When an artificial finger bends at its knuckle, this piece makes the middle joint bend too. It connects a fixed pin beside the knuckle to a pin in the outer segment.

- Pins: 2 mm at the knuckle, 4 mm in the outer segment, both hardened, parallel and greased. Their centres are 37 mm apart, and that distance sets the finger's curl.
- Both ends turn freely while the knuckle moves through 90 degrees.
- Slots at both ends are 2 mm wide. Around the 2 mm pin there is 4.4 mm of room behind, around the 4 mm pin 3.8 mm in front. Between them the piece runs in a channel 6 mm high.
- Pull: 670 N when someone leans on the straight fingertip with 75 N. That load acts 37 mm from the middle joint, and the piece holds it on a lever of 4.15 mm.
- Sweat can reach it.
- 400 a year.

It is a flat tension bar in a 2 mm slot, so I cut it by laser from 1.5 mm quarter-hard stainless 304 sheet and ream the eyes. That leaves 0.25 mm free on each side, and the steel needs no coating against sweat.

The bar is 2.8 mm wide: 670 / (2.8 × 1.5) = 160 MPa. The eyes are wider, 4.4 mm across on the small pin and 6.8 mm on the large one, and blend into the bar with 3 mm radii so that the pull meets no sharp corner. Beside the small bore 2.35 mm of width remain, or 670 / (2.35 × 1.5) = 190 MPa.

Both bores are 0.05 mm over their pins, to turn freely with little slack in the finger. Their edges are bevelled by 0.2 mm to lead the pins in. That leaves 1.1 mm bearing on the 2 mm pin, or 670 / (2 × 1.1) = 305 MPa. This is the hardest-worked spot, and the place to look for wear. Soft 304 yields at about 210 MPa, and its bore would stretch; quarter-hard sheet yields at 515 MPa, so the order must name that temper.

The model, in FreeCAD:

```python
"""Cross link."""

import math
import FreeCAD as App
import Part
from FreeCAD import Vector

Y = Vector(0, 1, 0)
CROSS_LINK = 37
JOINT_PIN = 4
PIN = 2
PIN_PLAY = 0.05
EYE = 2.2
LINK_WAIST = 1.4
EYE_LEAD = 0.2
CROSS_THICK = 1.5
LUG_EYE = 3.4


def polar(radius, angle):
    return Vector(radius * math.cos(math.radians(angle)), 0, radius * math.sin(math.radians(angle)))


def bearing_of(v):
    return math.degrees(math.atan2(v.z, v.x))


def belt(*wheels):
    """The face inside a line that runs anticlockwise round circles (x, z, radius): negative for a hollow."""
    wheels = [(Vector(x, 0, z), radius) for x, z, radius in wheels]
    runs, edges = [], []
    for (a, ra), (b, rb) in zip(wheels, wheels[1:] + wheels[:1]):
        bearing = bearing_of(b - a) - math.degrees(math.asin((rb - ra) / (b - a).Length))
        side = Y.cross(polar(1, bearing))
        runs.append((a + side * ra, b + side * rb, bearing, b, rb))
    for (start, end, bearing, centre, radius), following in zip(runs, runs[1:] + runs[:1]):
        edges.append(Part.LineSegment(start, end).toShape())
        turn = (following[2] - bearing) % 360
        if radius < 0:
            turn -= 360
        middle = centre + Y.cross(polar(1, bearing + turn / 2)) * radius
        edges.append(Part.Arc(end, middle, following[0]).toShape())
    return Part.Face(Part.Wire(edges))


def across(face, y0, y1):
    """Extrudes a side view (x, z) from y0 to y1."""
    return face.translated(Y * y0).extrude(Y * (y1 - y0))


def link_outline(length, waist, far_eye=EYE):
    """Two eyes on a narrower bar."""
    blend = 3
    near, far = (math.sqrt((eye + blend) ** 2 - (waist + blend) ** 2) + 0.05 for eye in (EYE, far_eye))
    return belt((0, 0, EYE), (near, -waist - blend, -blend), (length - far, -waist - blend, -blend), (length, 0, far_eye), (length - far, waist + blend, -blend), (near, waist + blend, -blend))


CROSS_BORES = (PIN + PIN_PLAY, JOINT_PIN + PIN_PLAY)
length = CROSS_LINK
waist = LINK_WAIST
thickness = CROSS_THICK
bores = CROSS_BORES
far_eye = LUG_EYE

link = across(link_outline(length, waist, far_eye), -thickness / 2, thickness / 2)
for x, bore in zip((0, length), bores):
    link = link.cut(Part.makeCylinder(bore / 2, thickness, Vector(x, -thickness / 2, 0), Y))
    for side in (1, -1):
        mouth = Vector(x, side * thickness / 2, 0)
        link = link.cut(Part.makeCone(bore / 2 + EYE_LEAD, bore / 2, EYE_LEAD, mouth, Y * -side))

result = link
Part.show(result)
```
